- A shelf for power electronics in the tail of a driverless vehicle.
- It stands on four rubber mounts with M6 threads, 20 mm across, at x = ±90, y = ±90. Datum: their middle, with x forward.
- Units, by centre and screw pitch (x by y), all with M4 threads in their bases:
  - motor controller, 1.4 kg: (0, −125), 140 × 100, four screws
  - contactor: (−40, 110), 46 × 46, two screws on a diagonal, front left and rear right
  - fuse box: (38, 110), 66 × 76, likewise
  - charge selector: (28, 178), 60 × 20, likewise
- Cables rise through a 30 mm grommet at (75, 0). A cable holder with an M4 thread stands at (99, 0).
- Frame members leave room from x = −110 to +115.
- All units together weigh 2.2 kg; allow shocks of 5 g. Damp air, no direct rain.
- 100 a year.

One flat sheet with holes suits laser and brake. I take 3 mm 5052, left bare: it resists damp and spreads the controller's heat.

The sheet is 210 mm long, which leaves 5 mm behind and 10 in front for movement on the rubber. It is 410 wide, so the charge selector's case still stands on the flat. The two outboard edges are folded down, 25 mm deep in all, which stiffens them fore and aft.

The controller's middle hangs 35 mm outside its mounts. At 5 g that is 69 N × 35 mm = 2.4 N m on a section modulus of 315 mm³, or 8 MPa.

M4 screws come from below through 4.5 mm holes, M6 ones from above through 6.6. The holder's hole keeps only 3.8 mm to the front edge, enough for a part that carries just cables.

CAD program (build123d, mm):

```python
"""Tray. The origin lies 490 ahead of the mounts' middle, level with their tops, on which the sheet's underside rests; x forward, y left, z up."""

from build123d import *

SIDES = (1, -1)  # left, right
ON_FLOOR = (Align.CENTER, Align.CENTER, Align.MIN)
X, Y, Z = Vector(1, 0, 0), Vector(0, 1, 0), Vector(0, 0, 1)
CLEAR = {3: 3.4, 4: 4.5, 5: 5.5, 6: 6.6, 8: 9, 10: 11}  # ISO 273 clearance holes
AXLE_X = 435
RAIL_Y = 90
DECK_T, DECK_HALF, DECK_X, SHELF_X, TRAY_X = 3, 205, (-95, 405), (-282, -142), (-595, -385)
MOUNT_INSET = 15
STEER_ARM = 77
RACK_X = AXLE_X - STEER_ARM
RACK_D = 20
RACK_MODULE, PINION_TEETH = 1.5, 20
PINION_X = RACK_X - (RACK_D / 2 - RACK_MODULE) - RACK_MODULE * PINION_TEETH / 2
BOX_SCREW_X = 30
DECK_UNITS = {"Computer": (45, -125, 200, 120, 66, 11, 14), "Converter 24 V": (215, -125, 70, 120, 45, 5, 9), "Network switch": (10, 95, 130, 60, 30, 9, 0),
              "Router": (128, 110, 50, 90, 28, 2, 0), "Converter 12 V": (218, 125, 70, 120, 45, 2, 9), "Inertial unit": (55, 168, 30, 30, 20, 0, 0),
              "Sonar controller": (-25, 168, 80, 30, 18, 0, 0)}
SHELF_UNITS = {"Safety controller": (-212, -110, 78, 51, 45, 0, 0), "Amplifier": (-212, -172, 50, 30, 24, 0, 0)}
TRAY_UNITS = {"Traction controller": (-490, -125, 140, 100, 60, 5, 12), "Contactor": (-530, 110, 46, 46, 12, 0, 0), "Fuse box": (-452, 110, 66, 76, 32, 5, 0),
              "Charge selector": (-462, 178, 60, 20, 24, 0, 0)}
AXIS_BOARD_AT, FUSE_BOARD_AT, HEAD_BOARD_AT = (327, -148), (327, 148), (-212, 148)
DECK_GROMMETS, TRAY_GROMMETS = [(272, 0), (PINION_X, 0)], [(-415, 0)]
SHELVES = {"Deck": (DECK_X, DECK_UNITS, DECK_GROMMETS, [("Axis board", AXIS_BOARD_AT), ("Fuse board", FUSE_BOARD_AT)], (-84, 164, 396)),
           "Shelf": (SHELF_X, SHELF_UNITS, [], [("Axis board", HEAD_BOARD_AT)], (-274, -150)),
           "Tray": (TRAY_X, TRAY_UNITS, TRAY_GROMMETS, [], (-391,))}  # span, units, grommets, boards, the x of the loom's holders


def at(point, z_dir=Z, x_dir=None):
    """A place whose z axis points along z_dir."""
    z_dir = Vector(z_dir).normalized()
    if x_dir is None:
        x_dir = Y if abs(z_dir.X) > 0.999 else X - z_dir * z_dir.X
    return Plane(origin=point, x_dir=x_dir, z_dir=z_dir).location


def corners(width, depth, x=0, y=0):
    return [(x + a * width / 2, y + b * depth / 2) for a in SIDES for b in SIDES]


def rod(d, length, start=(0, 0, 0), along=Z, mode=Mode.ADD):
    with Locations(at(start, along)):
        Cylinder(d / 2, length, align=ON_FLOOR, mode=mode)


def hole(d, depth, mouth=(0, 0, 0), along=-Z):
    rod(d, depth, mouth, along, Mode.SUBTRACT)


def through(d, point, along=Z, reach=12):
    """A hole that reaches so far to both sides of a point."""
    hole(d, 2 * reach, Vector(point) - Vector(along).normalized() * reach, along)


def strip(points, thickness, radius, plane):
    """The section of a bent strip. The points run along its middle; radius is the inside one."""
    with BuildSketch(plane) as sketch:
        with BuildLine():
            FilletPolyline(*points, radius=radius + thickness / 2)
        trace(line_width=thickness)
    return sketch.sketch


def unit_screws(x, y, width, depth, *_):
    """A large unit takes four screws, a small one two."""
    points = corners(width, depth, x, y)
    return points if width * depth > 8000 else points[::3]


def shelf(span, units, grommets, boards, holders):
    edge = DECK_HALF - DECK_T / 2
    with BuildPart() as part:
        extrude(strip([(-edge, -22), (-edge, DECK_T / 2), (edge, DECK_T / 2), (edge, -22)], DECK_T, 4, Plane.YZ.offset(span[0])), amount=span[1] - span[0], dir=X)
        for x, y in corners(span[1] - span[0] - 2 * MOUNT_INSET, 2 * RAIL_Y, sum(span) / 2):
            through(CLEAR[6], (x, y, 0))
        for x, y in (point for unit in units.values() for point in unit_screws(*unit)):
            through(CLEAR[4], (x, y, 0))
        for x, y in [(x + s * BOX_SCREW_X, y) for _, (x, y) in boards for s in SIDES] + [(x, 0) for x in holders]:
            through(CLEAR[4], (x, y, 0))
        for x, y in grommets:
            through(30, (x, y, 0))
    return part.part


result = shelf(*SHELVES['Tray'])
```
